In the elbow drive of an artificial arm, grease must stay on a worm of 12 mm diameter that stands 20 mm out of a bearing block, through a 15 mm throat whose lip is 1.5 mm deep in front of a ball bearing. Measured from the block's face and the worm's axis, a worm wheel 27 mm across and 7 mm wide has its axis 14.5 mm out and 17 mm to one side, centred on the worm's height; a gear of 49.4 mm has its axis 44 mm out and 11.8 mm to that same side, and lies 4.2 to 10.9 mm above the worm's axis. Four screw heads leave a circle of 18.5 mm free on the block's face; the guard bears no load, goes on from the free end after the worm is fitted, and is needed 200 times a year.

The grease needs a close sleeve with openings where two gears cut into its space. That shape is awkward to machine but simple to sinter, so the hood is PA12.

It is a tube of 14.8 mm outside and 13 mm inside. That leaves 0.5 mm round the worm and 0.1 mm in the block's throat, with a wall of 0.9 mm. A thin end wall closes it 0.5 mm beyond the worm.

The tube enters the throat by 1.2 mm and stops 0.3 mm short of the bearing. A 17 mm flange, 1 mm thick, sets that depth against the block and stays inside the screw heads. Glue under the flange holds the hood to the block, with its openings turned to the gears; the loose fit in so short a throat would let it tilt and turn against worm and gears. The glue must stay clear of the bearing.

Two round cuts follow the wheel and the large gear with 0.5 mm of clearance at their rims. The second also takes a piece out of the end wall, so the hood holds back grease but is no seal.

The part in CadQuery (millimetres):

```python
"""Worm hood. It keeps the grease on the worm, and is drawn in its place.

The origin is on the large gear's axis, at the worm's height. x runs along the worm, out of the block,
whose face is at x = -44; the worm's axis is at y = 11.8, and z is up.
"""

import math
import cadquery as cq

PRINT_GAP = 0.2


class Gear:
    def __init__(self, module, teeth, shift):
        self.module = module
        self.teeth = teeth
        self.shift = shift


def polar(radius, angle, centre=(0, 0)):
    return centre[0] + radius * math.cos(math.radians(angle)), centre[1] + radius * math.sin(math.radians(angle))


def pitch_radius(gear):
    return gear.module * gear.teeth / 2


def tip(gear):
    return 2 * (pitch_radius(gear) + gear.module * (1 + gear.shift))


ELBOW_GEAR, ELBOW_PINION = Gear(1, 48, -0.3), Gear(1, 12, 0.3)
WORM_WHEEL = Gear(1, 24, 0)
WORM_PITCH_D = 10
PINION_AT = polar(pitch_radius(ELBOW_GEAR) + pitch_radius(ELBOW_PINION), 190)
WORM_Y = PINION_AT[1] + pitch_radius(WORM_WHEEL) + WORM_PITCH_D / 2
YOKE_IN = 12
YOKE_T = 5
YOKE_OUT = YOKE_IN + YOKE_T
WHEEL_FACE = 7
WHEEL_RIM = 27
BLOCK_X = (-74, -44)
BLOCK_LIP = 1.5
BLOCK_THROAT = 15
WORM_END = -24
HOOD_WALL, HOOD_FLANGE = 0.9, (17, 1)


def rod(plane, at, d, length):
    """A round bar from the given point, along the plane's normal."""
    return cq.Workplane(plane, origin=at).circle(d / 2).extrude(length)


outside, start, end = BLOCK_THROAT - PRINT_GAP, BLOCK_X[1] - BLOCK_LIP + 0.3, WORM_END + 0.5
hood = (
    rod("YZ", (start, WORM_Y, 0), outside, end + HOOD_WALL - start)
    .union(rod("YZ", (BLOCK_X[1], WORM_Y, 0), *HOOD_FLANGE))
    .cut(rod("YZ", (start, WORM_Y, 0), outside - 2 * HOOD_WALL, end - start))
    .cut(rod("XY", (*PINION_AT, -WHEEL_FACE / 2 - 0.5), WHEEL_RIM + 1, WHEEL_FACE + 1))
    .cut(rod("XY", (0, 0, -WHEEL_FACE / 2 - 0.5), tip(ELBOW_GEAR) + 1, YOKE_OUT))
)

result = hood
```
